- Keeps cable and fingers from entering an ROV's two stern propellers from behind, and holds the tether's boot.
- Datum: aft face of the tail plate, on the hull axis. The hull ends 5.5 mm aft; its bore there is 93 mm.
- Duct outlets: 41 mm bore, 23 mm either side. No gap in front of the blades may exceed 7 mm.
- Blades end 1.7 mm ahead of the datum. On each duct's axis a nut, 6.4 mm over its corners, reaches 3 mm aft of it, and a 3 mm shaft 4.5 mm.
- Three M3 × 16 screws: 18 mm above the axis, and 37 mm below it, 8 mm either side.
- Boot: 10 mm across, 24.5 mm below the axis. Its flange, 13 × 2.5 mm, lies in a seat 2.2 mm deep in the tail plate.
- Water leaves through it at full thrust.
- Fresh and sea water. 30 a year.

Every bar costs thrust, so the bars are thin across the stream, 1.2 mm, and deeper along it, 4 mm in the rings and 2.8 mm in the spokes, with rounded edges. Such a grille prints in PA12 powder without tools or supports.

Each outlet has two rings, 10.2 and 26 mm in middle diameter, on five spokes. The gaps between them are 6.7 and 6.9 mm. The inner ring is open, 9 mm wide, but the propeller's nut and shaft stand in it. Together the bars cover about a sixth of the outlet. The rings start 1 mm aft of the datum, 2.7 mm clear of the blades, and the spokes 0.6 mm further aft.

The body is 5 mm thick, inside the hull's end. Screw heads are sunk 3 mm, which leaves 2 mm under them. The boot passes a closed 10 mm eye. Its flange stands 0.3 mm proud of the seat, so the same three screws squeeze it tight and no other clamp is needed.

CAD program (CadQuery, mm):

```python
"""Tail guard. Rounded bars over both outlets, and the closed eye that holds the tether's boot.

Z runs aft along the hull axis, X to starboard and Y up. The brief's datum, the tail plate's aft face, lies at Z = 257.5.
"""

import cadquery as cq

LEAD_IN = 0.5
CLEARANCE = {2: 2.4, 3: 3.4, 4: 4.5}
TETHER_PORT = (0, -24.5)
POSTS = [(0, 18), (-8, -37), (8, -37)]
STERN_Y = 23
DUCT_D = 41
DUCT_WALL = 2
TAIL_PLATE = (255, 257.5)
GUARD_END = 262.5
GUARD_BAR = (1.2, 4)  # thickness and depth of the rings; the spokes are one thickness shallower
GUARD_RINGS = (10.2, 26)  # middle diameters; no gap is wider than 7, as the propeller's nut and shaft stand in the inner ring
GUARD_SPOKES = 5
TAIL_BOSS_D = 9.5
TAIL_SCREW_SEAT = 259.5
TAIL_COUNTERBORE = 6.2
TETHER_GUIDE_D = 17
BOOT = (10, 6.6, 45)  # root and tip diameter, and length

DUCTS = [(-STERN_Y, 0), (STERN_Y, 0)]

(thick, depth), front, (upper, port, starboard) = GUARD_BAR, TAIL_PLATE[1], POSTS
middle = GUARD_END - depth / 2
height = GUARD_END - front

spoke = (
    cq.Workplane("XZ", origin=(0, GUARD_RINGS[0] / 2, middle))
    .slot2D(depth - thick, thick, 90)
    .extrude(-(DUCT_D + DUCT_WALL - GUARD_RINGS[0]) / 2)
)
grille = (
    cq.Workplane("XZ")
    .pushPoints([(d / 2, middle) for d in GUARD_RINGS])
    .slot2D(depth, thick, 90)
    .revolve(360, (0, 0, 0), (0, 1, 0))
)
for i in range(GUARD_SPOKES):
    grille = grille.union(spoke.rotate((0, 0, 0), (0, 0, 1), i * 360 / GUARD_SPOKES))

part = (
    cq.Workplane("XY", origin=(0, 0, front))
    .moveTo(0, (upper[1] + port[1]) / 2)
    .rect(TETHER_GUIDE_D, upper[1] - port[1])
    .extrude(height)
    .pushPoints(DUCTS)
    .circle(DUCT_D / 2 + DUCT_WALL)
    .extrude(height)
    .pushPoints([upper])
    .circle(TAIL_BOSS_D / 2)
    .extrude(height)
    .pushPoints([(0, port[1])])
    .slot2D(starboard[0] - port[0] + TAIL_BOSS_D, TAIL_BOSS_D)
    .extrude(height)
    .pushPoints(DUCTS)
    .circle(DUCT_D / 2)
    .cutBlind(height)
)
part = (
    part.faces(">Z")
    .edges("%CIRCLE")
    .filter(lambda e: abs(e.radius() - DUCT_D / 2) < 0.01)
    .fillet(0.75 * DUCT_WALL)
)
for x, y in DUCTS:
    part = part.union(grille.translate((x, y, 0)))

result = (
    part.copyWorkplane(cq.Workplane("XY", origin=(0, 0, GUARD_END)))
    .pushPoints(POSTS)
    .cboreHole(CLEARANCE[3], TAIL_COUNTERBORE, GUARD_END - TAIL_SCREW_SEAT)
    .pushPoints([TETHER_PORT])
    .cskHole(BOOT[0], BOOT[0] + 2 * LEAD_IN, 60)
)
```
